A robot's gripper frame has two long rails butted against the front of a cross bar, all of 45 x 90 mm slotted aluminium profile standing 90 mm high, and this piece reinforces each of the two corners. From the corner where the cross bar's back meets the rail's outer side, the bar is 45 mm deep and stops 5 mm short of that side; the rail starts at 45 mm, with two core bores that take M12 threads, 22.5 mm in from its side and 22.5 mm above and below mid-height, and 10 mm slots at the same heights along its side. Each rail bends its joint downward with about 230 N m, the frame is knocked now and then, and 120 pieces are needed a year.

The strong way to hold the rail is by long M12 screws through the cross bar into its cores. Taken about the rail's lower edge, the upper screw pulls 230,000 x 67.5 / (67.5² + 22.5²), about 3.1 kN. But the holes run through the bar's slots, so the screw heads would bear only on thin aluminium lips. A steel heel behind the bar spreads that load.

I fold the heel and a side leg from one 5 mm S235 plate, 90 mm high like the profile. The heel has two 13.5 mm holes in line with the cores. The leg runs 100 mm forward from the corner, the last 55 mm of it along the rail, with four 9 mm holes for M8 screws into slot nuts, 60 and 85 mm from the corner. It keeps the rail square when the frame is knocked sideways.

The 5 mm inside bend radius fits in the gap that the bar leaves at its end. The plate is laser-cut, folded once and painted.

The model, in CadQuery:

```python
"""Tie plate. It wraps the frame's corner, which is the origin, at mid-height: x runs forward along the rail, y along the height, and z outward. Two screws go through its heel and the cross bar into the rail's cores, and carry the rail's moment."""

import cadquery as cq

CLEAR = {4: 4.5, 5: 5.5, 6: 6.6, 8: 9, 10: 11, 12: 13.5}
PROFILE_W = 45
PROFILE_H = 90
SLOTS = (-PROFILE_H / 4, PROFILE_H / 4)
CORE_THREAD = 12
TIE_L, TIE_BACK, TIE_T, TIE_R, TIE_SLOT_X = 100, 42, 5, 5, (60, 85)

TIE_FOLD = [
    (TIE_L, 0),
    (TIE_L, TIE_T),
    (-TIE_T, TIE_T),
    (-TIE_T, -TIE_BACK),
    (0, -TIE_BACK),
    (0, 0),
]
TIE_CORE_HOLES = [(y, 0) for y in SLOTS]
TIE_SLOT_HOLES = [(x, y) for x in TIE_SLOT_X for y in SLOTS]

plate = (
    cq.Workplane("XZ")
    .polyline(TIE_FOLD)
    .close()
    .extrude(PROFILE_H / 2, both=True)
    .edges(cq.selectors.NearestToPointSelector((0, 0, 0)))
    .fillet(TIE_R)
    .edges("|Y and <X and >Z")
    .fillet(TIE_R + TIE_T)
)

plate = (
    plate.copyWorkplane(cq.Workplane("YZ", origin=(-TIE_T, 0, -PROFILE_W / 2)))
    .pushPoints(TIE_CORE_HOLES)
    .circle(CLEAR[CORE_THREAD] / 2)
    .cutBlind(TIE_T)
    .copyWorkplane(cq.Workplane("XY", origin=(0, 0, TIE_T)))
    .pushPoints(TIE_SLOT_HOLES)
    .hole(CLEAR[8], TIE_T)
)

result = plate
```
